The base carries the frame of a tabletop evaporation engine and guides its removable wet chamber. Datum: x right from the shaft's axis, y rearward from midway between the uprights, z up from the table.

- Two uprights, 2 mm thick, stand at y = ±41. Each has two fingers 4.75 mm wide at x = ±5.
- The chamber comes in from the right on two acrylic runners, 2 mm thick, at y = ±31. They slide on the table itself.
- The chamber is home when its roof meets the frame's top plate. The runners' noses then end at x = −17. Each runner has a gap from x = −13.2 to −9.2 by which it can be held.
- The chamber's floor passes over at z = 2.3.
- Hold the chamber against 1 N, and release it at no more than 20 N by hand.
- It may get wet. Five a year; no tooling.

The base has to guide and hold as well as carry, so I cut all of it from one 2 mm sheet of clear acrylic by laser. That leaves 0.3 mm under the chamber's floor. The plate is 66 × 84 mm, with open notches of 5 × 2 mm for the uprights' fingers.

Two slots 2.5 mm wide give the runners 0.25 mm a side. Their mouths flare over the last 4 mm to catch the noses, and they end 0.6 mm beyond the runners, so they never act as the stop.

Beside each slot a relief frees a finger 2.5 mm wide. Its nub stands 0.85 mm into the slot and bites 0.6 mm. Over 18 mm of length that takes 3 × 3000 × 2.6 × 0.6 / 18³ = 2.4 N. With a 20° holding ramp and a friction of 0.6 to 0.8, the two fingers release at 6 to 8 N. Without friction they still hold 1.7 N. The root sees 21 MPa, only in passing.

CAD program (OpenSCAD, mm):

```openscad
// Base.

$fn = 96;

PLATE_T = 2;
DEPTH = 84;
BASE_LEFT = -25;
BASE_RIGHT = 41;
FINGER_W = 5;
FINGER_PITCH = 2 * FINGER_W;
SLIDE_PLAY = 0.6;  // from the runner's nose to the slot's end
RUNNER_Y = 31;
RUNNER_LEFT = -17;
RUNNER_PLAY = 0.25;
SLOT_END = RUNNER_LEFT - SLIDE_PLAY;
SLOT_W = PLATE_T + 2 * RUNNER_PLAY;
SLOT_FLARE_L = 4;
SLOT_FLARE_W = 1.5;
SLOT_CORNER = 1;
CATCH_TIP = -13.9;
CATCH_ROOT = 7.5;
CATCH_W = 2.5;
CATCH_RELIEF = 1.5;
CATCH_BITE = 0.6;
CATCH_Y = RUNNER_Y - SLOT_W / 2;  // the finger's face
NUB_H = RUNNER_PLAY + CATCH_BITE;
NUB_FLAT = 0.5;
NUB_HOLD = 20;   // its two ramps, shallow enough for dry acrylic to slide on acrylic
NUB_ENTRY = 25;
UPRIGHT_Y = (DEPTH - PLATE_T) / 2;
eps = 0.01;

// A rectangle from its four sides.
module box_between(x0, x1, y0, y1) {
    translate([x0, y0]) square([x1 - x0, y1 - y0]);
}

// The rear slot of the base, with its flared mouth, and the relief that frees its catch.
module runner_slot() {
    relief_y = CATCH_Y - CATCH_W - CATCH_RELIEF / 2;
    relief_bottom = relief_y - CATCH_RELIEF / 2;
    slot_top = CATCH_Y + SLOT_W;
    corner_x = SLOT_END + SLOT_CORNER;
    crest = CATCH_TIP + NUB_H / tan(NUB_HOLD);

    difference() {
        union() {
            box_between(corner_x, BASE_RIGHT + eps, CATCH_Y, slot_top);

            // flared mouth
            polygon([
                [BASE_RIGHT - SLOT_FLARE_L, CATCH_Y],
                [BASE_RIGHT, CATCH_Y - SLOT_FLARE_W],
                [BASE_RIGHT + eps, CATCH_Y - SLOT_FLARE_W],
                [BASE_RIGHT + eps, slot_top + SLOT_FLARE_W],
                [BASE_RIGHT, slot_top + SLOT_FLARE_W],
                [BASE_RIGHT - SLOT_FLARE_L, slot_top]
            ]);

            // closed end, with rounded corners
            hull() {
                for (y = [relief_bottom + SLOT_CORNER, slot_top - SLOT_CORNER])
                    translate([corner_x, y]) circle(r = SLOT_CORNER);
                box_between(corner_x, CATCH_TIP, relief_bottom, slot_top);
            }

            // relief behind the catch
            hull()
                for (x = [CATCH_TIP, CATCH_ROOT])
                    translate([x - CATCH_RELIEF / 2, relief_y]) circle(d = CATCH_RELIEF);
        }

        // nub of the catch
        polygon([
            [CATCH_TIP, CATCH_Y],
            [crest + NUB_FLAT + NUB_H / tan(NUB_ENTRY), CATCH_Y],
            [crest + NUB_FLAT, CATCH_Y + NUB_H],
            [crest, CATCH_Y + NUB_H]
        ]);
    }
}

// The notches along the rear edge for the upright's fingers.
module finger_notches() {
    for (x = [-FINGER_PITCH / 2, FINGER_PITCH / 2])
        translate([x - FINGER_W / 2, UPRIGHT_Y - PLATE_T / 2])
            square([FINGER_W, PLATE_T + eps]);
}

linear_extrude(height = PLATE_T)
    difference() {
        box_between(BASE_LEFT, BASE_RIGHT, -DEPTH / 2, DEPTH / 2);
        for (side = [0, 1])
            mirror([0, side]) {
                finger_notches();
                runner_slot();
            }
    }
```
